This is the front half of a drone's tilting camera head; it holds six optical modules that give off up to 7 W, in rain. From the head's centre, x left and z up, in mm, the windows are: round 15 at (-14, 17), round 9 at (12.5, -22.5), 17.5 x 14 at (8.5, 17.5), 19.5 x 19 at (-7.5, -5), 23 x 10 at (-11, -22.5), and a 12 mm germanium disc at (16, -3.5). The rear half meets it in the plane of the tilt axis, with M1.6 screws at (±23.5, 13) and (±23.5, -15). A motor disc on the left and a bearing flange on the right, both 20 across, seat at x = ±28.2. Two screw heads on the disc's inner face, 3 across and 1.6 high, 8.5 above and below the axis, are the dogs that turn the head. The fixed pivots, 24 across, begin at ±30.4, and the yoke's arms at ±33.6. Lugs outside the pivots, from 153° to 180° counted from straight ahead over the top, must stop the head at 113° up and 140° down. 10,000 a year.

Heat decides the material: a plastic shell would keep 7 W inside. Die-cast A380 aluminium spreads it and gives thin walls at this volume. Walls are 1.2 mm and the face 2 mm. Eight low fins on top and eight underneath add surface.

Most glasses lie on a ledge about 1 mm wide, 1 mm behind the face, where adhesive seals them. Raised rims round them make these recesses 1.5 to 1.8 mm deep. The germanium disc sits in a raised ring.

The head is 60 mm wide, so its sides stay 0.4 mm short of the pivots. Thickened pads inside carry half of each 20 mm seat, with a 10 mm passage for wires.

A curved cowl stands round the front of each pivot at a radius of 12.4 mm, out to x = 32.2, clear of the yoke's arms. Its edges, 7.9 mm above and below the axis, meet the lugs at both ends of travel.

Four bosses are drilled and tapped M1.6 with 5 mm of thread.

The model, in CadQuery:

```python
"""Camera front shell."""

import math
import cadquery as cq

UP = (0, 0, 1)
LEFT = (1, 0, 0)
FORE = (0, -1, 0)
SIDES = (1, -1)
TAP_DRILL = {1.6: 1.25, 2: 1.6, 2.5: 2.05, 3: 2.5}
THIN = 1.2
PANCAKE_ROTOR_D = 20
ROTOR_SCREW_R = 8.5
HEAD_X = 30
HEAD_FRONT = 21
FACE_T = 2
HEAD_WAIST = [(21.7, -31, 5), (HEAD_X, -17, 8), (HEAD_X, 15, 8), (19, 31, 6)]
HEAD_BROW = [(21, -30.4, 5), (28.5, -18, 8), (28, 15, 8), (19, 30.2, 6)]
HEAD_FACE = [(19.5, -30, 4), (26, -19, 5), (24, 16, 8), (19, 27, 5)]
HEAD_FINS, HEAD_FINS_Z = list(range(-14, 15, 4)), 32.2
TELE, MEDIUM, WIDE, THERMAL, RANGER, NIGHT_LAMP = (-14, 17), (8.5, 17.5), (-7.5, -5), (16, -3.5), (-11, -22.5), (12.5, -22.5)
CAMERA_SCREWS = [(s * 23.5, z) for z in (13, -15) for s in SIDES]
CAMERA_THREAD = (5, 6.5)
PIVOT_D = 24
TILT_FACE = 28.2
COWL_R, COWL_HALF, COWL_X = 12.4, 7.9, 32.2


def tan(degrees):
    return math.tan(math.radians(degrees))


def outline(plane, height, corners):
    """A closed wire at a height above the plane, through corners (u, v, radius), listed anticlockwise."""
    points = [cq.Vector(u, v, 0) for u, v, _ in corners]
    arcs = []
    for k, point in enumerate(points):
        back, on = points[k - 1] - point, points[(k + 1) % len(points)] - point
        half = back.getAngle(on) / 2
        run = min(corners[k][2] / math.tan(half), 0.48 * back.Length, 0.48 * on.Length)
        back, on = back.normalized(), on.normalized()
        crest = (back + on).normalized() * (run * (1 - math.sin(half)) / math.cos(half))
        arcs.append((point + back * run, point + crest, point + on * run))
    wire = cq.Workplane(plane).workplane(offset=height).moveTo(arcs[0][0].x, arcs[0][0].y)
    for k, (start, crest, end) in enumerate(arcs):
        if k:
            wire = wire.lineTo(start.x, start.y)
        if corners[k][2]:
            wire = wire.threePointArc((crest.x, crest.y), (end.x, end.y))
    return wire.close()


def inset(corners, by):
    """The same corners with every side moved inward."""
    points, moved = [cq.Vector(u, v, 0) for u, v, _ in corners], []
    for k, point in enumerate(points):
        a, b = (point - points[k - 1]).normalized(), (points[(k + 1) % len(points)] - point).normalized()
        place = point + cq.Vector(-a.y - b.y, a.x + b.x, 0) * (by / (1 + a.dot(b)))
        radius = corners[k][2] and max(corners[k][2] - math.copysign(1, a.cross(b).z) * by, 0.3)
        moved.append((place.x, place.y, radius))
    return moved


def rect(width, height, radius=0, at=(0, 0)):
    return [(at[0] + u * width / 2, at[1] + v * height / 2, radius) for u, v in ((-1, -1), (1, -1), (1, 1), (-1, 1))]


def span(u0, u1, v0, v1, radius=0):
    return rect(abs(u1 - u0), abs(v1 - v0), radius, ((u0 + u1) / 2, (v0 + v1) / 2))


def shifted(corners, at):
    return [(u + at[0], v + at[1], r) for u, v, r in corners]


def flipped(corners):
    return [(-u, v, r) for u, v, r in reversed(corners)]


def both(half):
    return half + flipped(half)


def stack(plane, *levels):
    """A straight-sided loft through levels (height above the plane, corners)."""
    wires = [outline(plane, height, corners).val() for height, corners in levels]
    return cq.Workplane(obj=cq.Solid.makeLoft(wires, True))


def pad(plane, corners, start, end, draft=0):
    """The corners extruded from start to end, narrowing by the draft."""
    if draft:
        return stack(plane, (start, corners), (end, inset(corners, abs(end - start) * tan(draft))))
    return outline(plane, start, corners).extrude(end - start)


def turned(steps, at=(0, 0, 0), way=UP, bore=0):
    """A solid of revolution through steps (diameter, height); with bore=None the steps close on themselves."""
    ends = [] if bore is None else [(bore, steps[-1][1]), (bore, steps[0][1])]
    section = cq.Workplane("XZ").polyline([(d / 2, z) for d, z in [*steps, *ends]]).close()
    solid = section.revolve(360, (0, 0, 0), (0, 1, 0)).val()
    return cq.Workplane(obj=solid.moved(cq.Location(cq.Plane(origin=at, normal=way))))


def peg(at, way, d, length):
    return turned([(d, 0), (d, length)], at, way)


def tapped(at, way, d, thread, depth):
    """A blind tapped hole that ends in the drill's point."""
    core = TAP_DRILL[d]
    return turned([(0, 0), (d, 0), (d, thread), (core, thread), (core, depth), (0, depth + 0.3 * core)], at, way, None)


def pair(solid):
    return solid.union(solid.mirror("YZ"))


def camera_front_body(wall=0):
    return stack(
        "XZ",
        (-0.01 * bool(wall), inset(both(HEAD_WAIST), wall)),
        (15, inset(both(HEAD_BROW), wall)),
        (HEAD_FRONT - wall * FACE_T / THIN, inset(both(HEAD_FACE), wall * 0.85)),
    )


def tilt_pads():
    """They thicken a shell round the tilt axis."""
    return pair(pad("XZ", span(TILT_FACE - 1.3, HEAD_X + 2, -14, 12), -0.1, 25, -2))


def tilt_blends():
    blend = turned([(PIVOT_D + 6, HEAD_X - 2.8), (PIVOT_D + 2.4, HEAD_X - 1.3), (PIVOT_D + 0.4, HEAD_X)], way=LEFT)
    return pair(blend.intersect(pad("XZ", rect(2 * HEAD_X - 0.02, 60), 0, 20, 1.5)))


def tilt_seats():
    """Shouldered seats for the tilt rotor and the trunnion, with a way for the wires and notches for the rotor's two dogs."""
    seat = turned([(10, TILT_FACE - 3), (10, TILT_FACE - 0.3), (PANCAKE_ROTOR_D + 0.05, TILT_FACE - 0.02), (PANCAKE_ROTOR_D + 0.05, 60)], way=LEFT)
    return [pair(seat)] + [
        pad("YZ", span(-1.53, 1.53, s * (ROTOR_SCREW_R - 1.6), s * (ROTOR_SCREW_R + 1.6), 0.8), TILT_FACE - 3, TILT_FACE + 0.1)
        for s in SIDES
    ]


def cowl_pockets():
    """The core reaches through these to form the back of each cowl."""
    return pair(
        peg((HEAD_X - 2, 0, 0), LEFT, 2 * COWL_R, 30)
        .intersect(pad("XZ", rect(200, 2 * COWL_HALF + 0.7), 0, 20, 1.5))
        .cut(pad("XZ", rect(2 * HEAD_X - 1.8, 60), 0, 20, -1.5))
    )


def on_face(at):
    return (at[0], -HEAD_FRONT, at[1])


MEDIUM_WINDOW = [(-8.5, -7, 1.5), (9, -7, 1.5), (9, 2, 2), (6, 7, 2), (-8.5, 7, 1.5)]
WIDE_WINDOW = [(-9.5, -8, 1.5), (10, -8, 1.5), (7.5, 11.5, 1.5), (-9.5, 6, 1.5)]
RANGER_WINDOW = [(-7.5, -5, 3), (12, -5, 1), (11, 5, 1), (-12, 5, 2)]

panes = [shifted(MEDIUM_WINDOW, MEDIUM), shifted(WIDE_WINDOW, WIDE), shifted(RANGER_WINDOW, RANGER)]

room = camera_front_body(THIN)
for x, z in CAMERA_SCREWS:
    room = room.cut(pad("XZ", span(x * 0.925, x * 1.3, z - 1.9, z + 1.9, 1.8), -0.1, HEAD_FRONT, -2))
room = room.cut(tilt_pads())

cowl = turned(
    [(2 * COWL_R + 9, HEAD_X - 3.3), (2 * COWL_R + 4, HEAD_X + 0.4), (2 * COWL_R + 2.6, COWL_X)], way=LEFT, bore=2 * COWL_R
).intersect(pad("XZ", rect(2 * COWL_X, 2 * COWL_HALF), 9, 20, 2))

part = (
    camera_front_body()
    .union(tilt_blends())
    .union(pair(cowl))
    .union(turned([(21, -5), (20.4, 2.2), (19, 3)], on_face(THERMAL), FORE))
    .union(turned([(21.3, -7), (21, -2), (18.4, 0.8)], on_face(TELE), FORE))
)
for pane in panes[:2]:
    part = part.union(pad("XZ", inset(pane, -2.2), HEAD_FRONT - 0.5, HEAD_FRONT + 0.5, 40))
part = part.union(pad("XZ", both([(19, -29.6, 4), (26.3, -16.2, 2.5)]), HEAD_FRONT - 0.5, HEAD_FRONT + 0.6, 10))
for x in HEAD_FINS:
    for z in SIDES:
        part = part.union(pad("XZ", span(x - 0.85, x + 0.85, z * 29.5, z * HEAD_FINS_Z), 0, 14, 1))

part = part.cut(room)
for pane in panes:
    part = part.cut(pad("XZ", pane, HEAD_FRONT - 1, HEAD_FRONT + 1, -8))
    part = part.cut(pad("XZ", inset(pane, 1), HEAD_FRONT - 2, HEAD_FRONT, -4))
for at, d in ((TELE, 15), (NIGHT_LAMP, 9)):
    part = part.cut(turned([(d - 2.2, -2), (d - 2, -1), (d, -1), (d + 0.6, 1)], on_face(at), FORE))
part = part.cut(turned([(10, -2), (10.2, 1), (12, 1), (12.2, 2), (15, 3.1)], on_face(THERMAL), FORE))
for tool in [*tilt_seats(), cowl_pockets()]:
    part = part.cut(tool)
for x, z in CAMERA_SCREWS:
    part = part.cut(tapped((x, 0, z), FORE, 1.6, *CAMERA_THREAD))

result = part
```
